Where two foils meet a pod's nose at right angles, we need a piece that closes the inboard side of the nose and blends it into both foils. The vehicle is towed in the sea at 5 knots.

Sizes from the pod's tip and axis:
- Nose: half ellipse, 215 mm long, 113 mm radius.
- Foils: fixed before this piece goes on. Leading edges lie 5 mm behind the tip, and the foils start 75 mm from the axis. Each is 85.5 mm thick at 141 mm behind the tip, and gets thinner from there. Flank arcs from the leading edge: R16 to a 40° slope, R80 to 17°, R350 to 0°, R1830 after that.
- Behind: a fixed fairing with the same outline, whose front face is at 205 mm.
- Outboard: a removable cover, ending at a plane through the tip that leans 6° toward the centre line as it runs aft.

The only way on is from ahead. Make 40 a year.

Since both foils are already in place, the piece has to slide aft over them. A socket that followed the foil would jam, because the foil is thickest at 141 mm and the piece goes on to 205 mm. So each socket follows the foil to its thickest place, and runs straight from there. It has 0.4 mm of play as far as the thickest place. Behind that the foil draws in by 1.1 mm a side, so the gap grows to 1.5 mm at the aft face.

The shape has double curves and two sockets at right angles, and 40 a year don't carry a mould with slides. I sinter it in PA12, tip up, and dye it black.

The wall is 3.5 mm, but it is thinner along the foils' leading edges and at the flares' outer lips: 2.6 mm, and at the lips down to 1.5 mm at the aft face, which can still be sintered. At each root a flare stands 16 mm over the foil's flanks at 98 mm from the axis, and sinks to 3 mm at 145 mm; along the leading edge it is 3 mm throughout. It opens the inside corner between nose and foil from about 113° to 123° at the thickest place. The crease itself has no radius. Inboard of the flares the roots are hollow, which saves powder and weight.

The outboard edge keeps 0.5 mm from the cover's plane. The aft face is flat and bonds to the fairing, so the piece has no screw holes.

The model, in CadQuery:

```python
"""Corner nose."""

import math
import cadquery as cq

LENGTH = 1800  # tail ends to pod noses
POD_R = 113
SEAM_Z = 1260  # nose covers meet the hull
SEAM_GAP = 0.5
FOIL_ARCS = [(16, 40), (80, 17), (350, 0), (1830, None)]
FOIL_Z = 1795
FOIL_CHORD = 520
ROOT_AT = 75  # pod's axis to the foils' ends
NOSE_LENGTH = 215
COVER_T = 3.5
COVER_LEAN = 6  # the edge between yellow cover and black corner runs aft from the tip at this angle
COLLAR = [(98, 16), (120, 6), (145, 3)]  # flare of a foil's root: distance from the pod's axis, height over the skin
COLLAR_END = 527
SOCKET_PLAY = 0.4
CORNER_SEAM = 205  # from the tip; the black corner is two pieces
DOWN = (0, 0, -1)


def sin(degrees):
    return math.sin(math.radians(degrees))


def cos(degrees):
    return math.cos(math.radians(degrees))


def flank(arcs, nose, end, inset):
    """One side of an aerofoil, as three points for each arc."""
    x, y, slope, pieces = nose + inset, 0, 90, []
    for radius, last in arcs:
        radius -= inset
        if last is None:
            last = math.degrees(math.asin(sin(slope) - (end - x) / radius))
        pieces.append([(x + radius * (sin(slope) - sin(a)), y + radius * (cos(a) - cos(slope))) for a in (slope, (slope + last) / 2, last)])
        (x, y), slope = pieces[-1][-1], last
    return pieces


def outline(plane, at, side, tail):
    """Both flanks, joined at the rear through the points of the tail."""
    wire = cq.Workplane(plane).workplane(offset=at).moveTo(*side[0][0])
    for _, middle, last in side:
        wire = wire.threePointArc(middle, last)
    for x, y in tail:
        wire = wire.lineTo(x, y)
    for first, middle, _ in reversed(side):
        wire = wire.threePointArc((middle[0], -middle[1]), (first[0], -first[1]))
    return wire.close()


def aerofoil(plane, at, arcs, nose, end, inset=0):
    """A symmetric section along x, cut square at its end, and so much inside the skin."""
    side = flank(arcs, nose, end, inset)
    x, y = side[-1][-1]
    return outline(plane, at, side, [(x, -y)])


def root_plane(angle, z):
    """Across a foil that points this way from the pod's axis; x runs aft along its chord."""
    return cq.Plane(origin=(0, 0, z), xDir=DOWN, normal=(cos(angle), sin(angle), 0))


def nose_body(inset, length):
    """A pod's nose, its tip at the origin."""
    return (
        cq.Workplane("XZ")
        .moveTo(POD_R - inset, -NOSE_LENGTH)
        .ellipseArc(POD_R - inset, NOSE_LENGTH - inset, 0, 90)
        .lineTo(0, -length)
        .lineTo(POD_R - inset, -length)
        .close()
        .revolve(360, (0, 0), (0, 1))
        .rotate((0, 0, 0), (0, 0, 1), 180)
    )


COVER_LENGTH = LENGTH - SEAM_Z - SEAM_GAP
COVER_EDGE = cq.Plane(origin=(0, 0, 0), xDir=(0, 1, 0), normal=(cos(COVER_LEAN), 0, sin(COVER_LEAN)))


def foil_socket(plane, at):
    """The room for a foil; the corner nose slides on from ahead, so its socket runs straight from the thickest place."""
    side = flank(FOIL_ARCS[:-1], 0, FOIL_CHORD, -SOCKET_PLAY)
    x, y = side[-1][-1]
    return outline(plane, at, side, [(x + FOIL_CHORD, y), (x + FOIL_CHORD, -y), (x, -y)])


def corner_shell():
    """The black side of a nose, with the flared roots of its two foils. x points at the centre line."""
    (foot, flare), lip = COLLAR[0], COLLAR[-1][1]
    roots = [root_plane(angle, FOIL_Z - LENGTH) for angle in (-45, 45)]
    corner = nose_body(0, COVER_LENGTH)
    for root in roots:
        sections = [aerofoil(root, at, FOIL_ARCS, height - lip, COLLAR_END, -height) for at, height in COLLAR]
        corner = corner.union(cq.Workplane(obj=cq.Solid.makeLoft([section.val() for section in sections])))
        corner = corner.union(sections[0].extrude(-(foot - 8)))
    corner = corner.cut(nose_body(COVER_T, COVER_LENGTH + 1))
    for root in roots:
        hollow = aerofoil(root, 8 + COVER_T, FOIL_ARCS, flare - lip, CORNER_SEAM + 30, COVER_T - flare)
        corner = corner.cut(hollow.extrude(foot - 8 - 2 * COVER_T))
        corner = corner.cut(foil_socket(root, ROOT_AT - SOCKET_PLAY).extrude(POD_R))
    black_side = cq.Workplane(COVER_EDGE).workplane(offset=SEAM_GAP).rect(2 * LENGTH, 2 * LENGTH).extrude(LENGTH)
    return corner.intersect(black_side)


ahead = cq.Workplane("XY").workplane(offset=-CORNER_SEAM).rect(2 * LENGTH, 2 * LENGTH).extrude(LENGTH)

result = corner_shell().intersect(ahead)
```
